Crews put this 1.7 kg splicer down on gravel, kerbs and van floors. Design the guard that protects the lower body and gives it feet.

Measure from the body's underside and from the arc's centre line, with y to the rear. The body is 123 wide and runs from y −65.5 to 74; its sides draw in by 2 over the last 17 at each end, and its corners are rounded by 2.5. Each side has M3 threads at y −53.5 and 35.5, both 53.3 up, in inserts 4 across that end 61.5 from the centre line, so the front ones stand 0.6 proud of the side. The battery leaves through the left side, and its latches are pinched on the right; keep y −48.3 to 14.3 free up to 23.3 on both sides. Recessed panels start 59.5 up. The folded monitor hangs 2.5 in front of the body. Rails higher up stand 6.5 out from the sides, and the guard should line up with them.

It sees rain, sun and oil-free dirt. Quantity: 1,200 a year.

Knocks and rough ground call for rubber, and EPDM stands rain and sun. I mould the guard in one piece: two side frames, joined by thin strips under the front and rear edges, so it is fitted from below in one go.

The sides reach 6.5 out, level with the rails, and 59 up, just under the panels. The front stands 2 proud, which clears the monitor. Four feet lift the body by 5.

A window from y −57.5 to 15, 48.5 high, leaves the battery and its latches free on both sides. Two more windows behind it save rubber, and the bars there are only about 2.4 thick, set back from the outer face.

Four M3 screws hold it. Rubber under a screw head creeps, so each hole is 4 across to take a 2.5 long metal sleeve. The rubber seat stands 0.3 beyond the sleeve's end, and the head pulls it down.

CAD program (CadQuery, mm):

```python
"""Lower guard. z = 0 is the ground under its feet, 5 below the body's underside."""

import cadquery as cq

BODY_X, FRONT, REAR = 61.5, -65.5, 74
CORNER_X, CORNER_Y = 2, 17
FLOOR = 5
SEAM = 53.5
GUARD_X, GUARD_INNER, GUARD_BAR, GUARD_SEAT, FEET_Y = 68, 58.5, 64, 64.3, (-10, 14)
GUARD_SCREWS = [(-53.5, 58.3), (35.5, 58.3)]


def rect(x0, x1, y0, y1):
    return [(x0, y0), (x1, y0), (x1, y1), (x0, y1)]


def whole(half):
    """An outline from its right half."""
    return [*half, *((-x, y) for x, y in reversed(half))]


def prism(points, start, end, r=0, axis="Z"):
    """The outline drawn out along an axis, its corners rounded by r. Along X it is in (y, z)."""
    plane = {"X": "YZ", "Z": "XY"}[axis]
    solid = cq.Workplane(plane).workplane(offset=start).polyline(points).close().extrude(end - start)
    return solid.edges("|" + axis).fillet(r) if r else solid


def guard_core():
    """The room that the body takes in the lower guard."""
    gap = 0.15
    x, front, rear = BODY_X + gap, FRONT - gap, REAR + gap
    half = [(x - CORNER_X, front), (x, FRONT + CORNER_Y), (x, REAR - CORNER_Y), (x - CORNER_X, rear)]
    return prism(whole(half), FLOOR, GUARD_BAR + 10, 2.5 + gap)


front, rear, inner = FRONT - 2, REAR + 2, GUARD_INNER
far = GUARD_X + 1
frame = [(front, 0), (rear, 0), (rear, GUARD_BAR), (FRONT + 8, GUARD_BAR), (front, GUARD_BAR - 6)]
plan = whole([(GUARD_X - 4.5, front), (GUARD_X, front + 8), (GUARD_X, rear - 6), (GUARD_X - 4, rear)])
gap = [(40, FEET_Y[0]), (GUARD_X - 5, FEET_Y[0]), (GUARD_X + 1, FEET_Y[0] - 7), (80, FEET_Y[0] - 7), (80, FEET_Y[1] + 7), (GUARD_X + 1, FEET_Y[1] + 7), (GUARD_X - 5, FEET_Y[1]), (40, FEET_Y[1])]

# the right half
guard = (
    prism(frame, inner, GUARD_X, 1.5, axis="X")
    .intersect(prism(plan, 0, GUARD_BAR, 3))
    .union(prism(rect(46, inner, front, rear), 0, FLOOR))
    .cut(prism(gap, 0, FLOOR, 4))  # leaves two feet on each side
)
for y0, y1 in ((front + 0.5, FRONT + 2), (REAR - 2, rear - 0.5)):  # strips across
    guard = guard.union(prism(rect(0, inner, y0, y1), 2.2, 9))

bevel = (
    cq.Workplane("XZ", origin=(0, front, 0))
    .polyline([(62.5, GUARD_BAR), (far, GUARD_BAR), (far, GUARD_BAR - 2.5)])
    .close()
    .extrude(front - rear)
)
screw_seats = cq.Workplane("YZ").workplane(offset=GUARD_SEAT).pushPoints(GUARD_SCREWS).circle(6.4 / 2).extrude(far - GUARD_SEAT)
screw_holes = cq.Workplane("YZ").workplane(offset=inner).pushPoints(GUARD_SCREWS).circle(4 / 2).extrude(far - inner)

guard = (
    guard.cut(guard_core())
    .cut(prism(rect(-57.5, 15, FLOOR, SEAM), inner, far, 1, axis="X"))  # pack door
    .cut(prism(rect(20, 69, 35, SEAM), inner, far, 1.5, axis="X"))
    .cut(prism(rect(20, 69, FLOOR, 30.5), inner, far, 1.5, axis="X"))
    .cut(prism(rect(13, 68, FLOOR, SEAM), 64, far, axis="X"))  # the middle bars stand back
    .cut(prism(rect(-55.5, 68, SEAM + 2, GUARD_BAR - 4), GUARD_X - 1.2, far, 1, axis="X"))
    .cut(prism(rect(-64.5, -59.5, FLOOR, SEAM + 1), 63.2, far, 1, axis="X"))
    .cut(bevel)
    .cut(screw_seats)
    .cut(screw_holes)
)

result = guard.mirror("YZ", union=True)
```
